Please design the floor of the air chamber for a small engine that stands on a mug of hot water. It passes the water's heat to the air above it. Take the centre of its top face as datum.

- Below: mug rims 70 to 95 mm across, steam, up to 95 °C.
- Above, at the edge: a tape ring, 94 mm inside and 100 mm outside, bonds the chamber's cover to it and must stay airtight.
- Above, in the middle: a loose foam disc, 88 mm across, rises and falls 3.5 mm. At the top of its travel its underside is 4.2 mm above datum. Your part is its lower stop. The spare force that lifts it is only 0.02 N, so it mustn't cling by an air film.

The whole engine may weigh 150 g, and weight low down helps it stand. We need 50,000 a year.

The plate has to conduct, stay flat and let go of a very light disc. I choose aluminium 5052-H32, 100 mm across to match the tape and 3 mm thick. It weighs 63 g, which sits at the very bottom of the engine; steel would weigh 185 g and break the limit alone.

The disc's travel leaves 4.2 − 3.5 = 0.7 mm under it, so three pegs stand 0.7 mm high. Three points can't rock. They are 4 mm across on a 60 mm circle, so their dimples underneath end at 64 mm, inside the 70 mm rim.

At this volume the pegs are half-sheared and the disc blanked from strip, with no machining. The blank's rolled edge, 0.4 mm, faces down, which leaves the top flat for the tape. Tumbling clears the burrs, and black anodising protects the plate from steam.

The model, in CadQuery:

```python
"""Hot plate. The origin is the centre of its underside; the datum, the centre of its top face, lies at z = PLATE_T."""

import cadquery as cq

BASE_D = 100
PLATE_T = 3
PLATE_EDGE = 0.4
PEGS, PEG_CIRCLE, PEG_D, PEG_H = 3, 60, 4, 0.7  # lower stop: flat on the plate, the foam would cling by its air film

plate = (
    cq.Workplane("XY")
    .circle(BASE_D / 2)
    .extrude(PLATE_T)
    .faces("<Z")
    .edges()
    .fillet(PLATE_EDGE)  # the blank's rolled edge lies underneath
)

# half-sheared, inside the smallest mug's rim
plate = (
    plate.copyWorkplane(cq.Workplane("XY", origin=(0, 0, PLATE_T)))
    .polarArray(PEG_CIRCLE / 2, 0, 360, PEGS)
    .circle(PEG_D / 2)
    .extrude(PEG_H)
    .copyWorkplane(cq.Workplane("XY"))
    .polarArray(PEG_CIRCLE / 2, 0, 360, PEGS)
    .circle(PEG_D / 2)
    .cutBlind(PEG_H)
)

result = plate
```
